Please design the driven inner half of a track wheel. Measure from the belt's middle plane toward the robot, and from the wheel's axis.

The outer half, which holds the pockets for the belt's lugs, meets yours at 4.3; two 2.6 screws come through it at radius 12.7, opposite each other. The 43 wide belt lies at radius 21.5. The wheel turns on a fixed 4 mm pin, in a bush whose 8 mm body is 2 long and whose 12 mm flange rests at 16.5.

A PA6 pinion of 15 teeth, module 0.8, 20 degrees, spans 16 to 22; its axis is 20.4 away. A fixed dust case, 15.8 inside radius, surrounds the gears and ends at 15.7. The frame's face is at 24.

Running torque is 0.08 N m at 94 rpm, with peaks of 0.3. The wheel may carry 18 N. Carpet dust, no grease. 60,000 a year.

A centre distance of 20.4 at module 0.8 makes 51 teeth together, so this gear has 36. I mould gear and drum as one piece in acetal, which runs dry against the pinion.

The teeth reach from 15 to 21 and mesh over 5 mm. The peak is 0.3 / 0.0144 = 21 N, or about 14 MPa at the tooth root. Under them is a ring about 2 mm thick, bored out to 22.6, so that the section stays even.

The 2 mm web ends at 15. It runs 0.7 from the dust case and serves as its lid over this gear, but not over all of the pinion. The belt's rim has to end there too, with a 3 mm rounded edge. The belt's last 6.5 mm overhang, which I accept for the gear's sake.

The pinion reaches 20.4 + 6.8 = 27.2 from the wheel's axis and the drum only 21.5, so with the web alone carpet dust would get in at the pinion. I therefore ask the dust case's designer for a separate 1 mm cover, clipped on its end there once the pinion is in, within the case's outline and from radius 21 outward. It clears the pinion by 16 - 15.7 = 0.3, and its edge stays √(2.6² + 2.7²) - 3 = 0.7 from the drum's rounded edge. The case doesn't have this cover yet, and until it does, carpet dust can get in at the pinion.

The hub's 7.94 seat grips the bush lightly. Two bosses with 2.1 pilots take the screws. The gate sits on the gear's free end face, away from teeth and belt.

CAD program (CadQuery, mm):

```python
"""Gear drum."""

import math
import cadquery as cq

DRAFT = 0.6
CORNER = 1  # inside radius between two walls of 2; outside it is one wall more
PILOT = 2.1
BOSS_D = 5.4
DRUM_R, DRUM_HALF, DRUM_WEB, HUB_END, DRUM_SCREW_R = 21.5, 21, 13, 16.5, 12.7
LUG_WIDTH = 8
DRIVE_MODULE = 0.8
BACKLASH = 0.24
WHEEL_TEETH = 36
GEAR_BORE = 22.6  # inside the ring of teeth on the gear drum


def polar(radius, degrees):
    return radius * math.cos(math.radians(degrees)), radius * math.sin(math.radians(degrees))


def turned_round(*points):
    """A profile of (radius, height) points, revolved about Z; a third number rounds that corner."""
    corners = [cq.Vector(point[0], point[1]) for point in points]
    profile = cq.Workplane("XZ").moveTo(*points[0][:2])
    for k in range(1, len(points)):
        p = corners[k]
        if len(points[k]) == 2:
            profile = profile.lineTo(p.x, p.y)
            continue
        radius = points[k][2]
        a = (p - corners[k - 1]).normalized()
        b = (corners[(k + 1) % len(corners)] - p).normalized()
        turn = a.getAngle(b)
        leg, sag = radius * math.tan(turn / 2), radius * (1 / math.cos(turn / 2) - 1)
        first, middle, last = p - a * leg, p + (b - a).normalized() * sag, p + b * leg
        profile = profile.lineTo(first.x, first.y).threePointArc((middle.x, middle.y), (last.x, last.y))
    return profile.close().revolve(360, (0, 0, 0), (0, 1, 0))


def lean(length, degrees=DRAFT):
    return length * math.tan(math.radians(degrees))


def teeth(count, module, level):
    """The outline of involute teeth, 20 degrees, at a height; tooth 0 points along X."""
    pitch = module * count / 2
    base, root, tip = pitch * math.cos(math.radians(20)), pitch - 1.25 * module, pitch + module
    involute = lambda r: math.degrees(math.sqrt((r / base) ** 2 - 1) - math.acos(base / r))
    half = lambda r: math.degrees((math.pi * module - BACKLASH) / 4 / pitch) + involute(pitch) - involute(max(r, base))
    middle, step = (base + tip) / 2 - 0.15, 360 / count
    outline = cq.Workplane("XY", origin=(0, 0, level)).moveTo(*polar(root, -half(root)))
    for k in range(count):
        a = k * step
        if k:
            outline = outline.lineTo(*polar(root, a - half(root)))
        outline = (
            outline.lineTo(*polar(base, a - half(base)))
            .threePointArc(polar(middle, a - half(middle)), polar(tip, a - half(tip)))
            .lineTo(*polar(tip, a + half(tip)))
            .threePointArc(polar(middle, a + half(middle)), polar(base, a + half(base)))
            .lineTo(*polar(root, a + half(root)))
        )
    return outline.close()


DRUM_SPLIT = LUG_WIDTH / 2 + 0.3  # the two drums of a wheel meet beside the lugs
DRUM_SCREWS = ((0, -DRUM_SCREW_R), (0, DRUM_SCREW_R))

web = DRUM_WEB + 2

# rim, web, hub and bush seat. z = 0 is the belt's middle
drum = turned_round(
    (2.35, DRUM_SPLIT),
    (3.8, DRUM_SPLIT),
    (4, DRUM_WEB - 1, CORNER),
    (5.8, DRUM_WEB, CORNER),
    (DRUM_R - 2.1, DRUM_WEB, CORNER),
    (DRUM_R - 1.9, DRUM_SPLIT),
    (DRUM_R, DRUM_SPLIT),
    (DRUM_R - lean(web - DRUM_SPLIT), web, CORNER + 2),
    (6, web, CORNER / 2),
    (6, HUB_END),
    (4.3, HUB_END),
    (3.97, HUB_END - 0.3),
    (3.97, HUB_END - 2.2),
    (2.15, HUB_END - 2.2),
)

# Bosses and holes for thread-forming screws, with draft
depth = DRUM_WEB - DRUM_SPLIT
screws = cq.Workplane("XY", origin=(0, 0, DRUM_SPLIT)).pushPoints(DRUM_SCREWS)
bosses = screws.circle(BOSS_D / 2).extrude(depth, taper=-DRAFT)
pilots = screws.circle((PILOT + lean(depth)) / 2).extrude(depth, taper=DRAFT)
drum = drum.union(bosses).cut(pilots)

bore = turned_round(
    (0, web),
    (GEAR_BORE / 2, web, CORNER),
    (GEAR_BORE / 2 + lean(DRUM_HALF - web), DRUM_HALF),
    (0, DRUM_HALF),
)
gear = teeth(WHEEL_TEETH, DRIVE_MODULE, web).extrude(DRUM_HALF - web).cut(bore)

result = gear.union(drum)
```
